A robot's upper arm swings between two 6 mm side plates. On the inside of each plate we need a holder for that side's shoulder bearings.

Datum: the plate's inner face, on the shoulder axis.
- Two 6803 bearings (17 × 26 × 5 mm) lie side by side, from 5.5 mm inside to 4.5 mm outside the datum.
- The plate has a 30 mm seat, 4.5 mm deep, and a 23 mm hole beyond it.
- The arm's hub turns 7.5 mm inside the datum.
- A 6 mm stop pin crosses the plate 22 mm from the axis. It takes 400 N at 10 mm outside the datum and needs more support than the plate gives.
- A pinion carrier on the same face comes as close as 38.5 mm to the axis.
- The front shield's edge, on the same face too, is 32.9 mm from the axis.
- With the arm fully lowered, the side of its levelling link passes 7 mm inside the datum, as close as about 26 mm to the axis.

The belt loads the bearings with about 360 N. 3,000 a year.

There is only 7.5 mm between plate and arm, so the housing is a flat disc. It is 6.7 mm thick and clears the arm's hub by 0.8 mm, but the levelling link by only 0.3 mm, so the thickness is held to ±0.05 mm.

A spigot, 30 mm across with running play, centres it in the plate and surrounds the outer bearing with a 2 mm wall. The spigot stops 0.3 mm short of the seat's floor, so that only the disc's face seats. The bearings rest on a 23 mm lip inside, and the plate closes them in from outside. 360 N over 26 × 10 mm is only 1.4 MPa, so 6061 is enough.

The disc is 62 mm across. That leaves room for four M3 threads on a 23.5 mm radius and for a reamed hole that backs up the stop pin over the disc's whole thickness.

It is turned from bar, with seat, spigot and face in one chucking, then drilled, reamed and tapped.

CAD program (FreeCAD, mm):

```python
"""Shoulder housing. Heights count outward from the robot's middle plane; the plate's inner face, the datum, is at PLATE_IN."""

import math
import FreeCAD as App
import Part
from FreeCAD import Vector


def polar(radius, angle):
    return (radius * math.cos(math.radians(angle)), radius * math.sin(math.radians(angle)))


def ring(radius, count, start=0):
    return [polar(radius, start + 360 * k / count) for k in range(count)]


BEARINGS = {6803: (17, 26, 5)}
LEAD, TIGHT, SNUG, PLAY = 0.3, 0.02, 0.01, 0.03  # lead-in chamfer, close fit, a bearing's or key's press fit, pilot fit
RELIEF = 0.3  # a spigot or dowel ends so far short of the face beyond it, so that only the flange seats
PLATE_IN = 31
ARM_STOP_R = 22
ARM_STOP_PIN = (6, 20)
HOUSING_D, HOUSING_IN, HOUSING_EDGE, HOUSING_PILOT, HOUSING_SCREWS, SHOULDER_BEARINGS = 62, 24.3, 1.5, 30, ring(23.5, 4, 45), (25.5, 30.5)
HOUSING_OUT = SHOULDER_BEARINGS[1] + BEARINGS[6803][2]


def spin(points):
    """Revolves a half section of (diameter, height) points about z."""
    section = [Vector(d / 2, 0, z) for d, z in points]
    face = Part.Face(Part.makePolygon(section + section[:1]))
    return face.revolve(Vector(0, 0, 0), Vector(0, 0, 1), 360)


def holes(points, start, end, d):
    """Drilled, reamed or tapped holes from height start to end."""
    return [Part.makeCylinder(d / 2, abs(end - start), Vector(x, y, min(start, end))) for x, y in points]


def make_shoulder_housing():
    lead = 0.5
    top = HOUSING_OUT - RELIEF
    pilot = HOUSING_PILOT - PLAY
    seat = BEARINGS[6803][1] - SNUG
    housing = spin([
        # flange and pilot
        (23, HOUSING_IN),
        (HOUSING_D - 2 * HOUSING_EDGE, HOUSING_IN),
        (HOUSING_D, HOUSING_IN + HOUSING_EDGE),
        (HOUSING_D, PLATE_IN - lead),
        (HOUSING_D - 2 * lead, PLATE_IN),
        (pilot, PLATE_IN),
        (pilot, top - lead),
        (pilot - 2 * lead, top),
        # stepped bore with the bearing seat
        (seat + 2 * LEAD, top),
        (seat, top - LEAD),
        (seat, SHOULDER_BEARINGS[0]),
        (23, SHOULDER_BEARINGS[0]),
    ])
    cutters = holes(HOUSING_SCREWS, PLATE_IN, HOUSING_IN, 3)
    cutters += holes([(ARM_STOP_R, 0)], PLATE_IN, HOUSING_IN, ARM_STOP_PIN[0] + TIGHT)
    return housing.cut(cutters)


result = make_shoulder_housing()
Part.show(result)
```
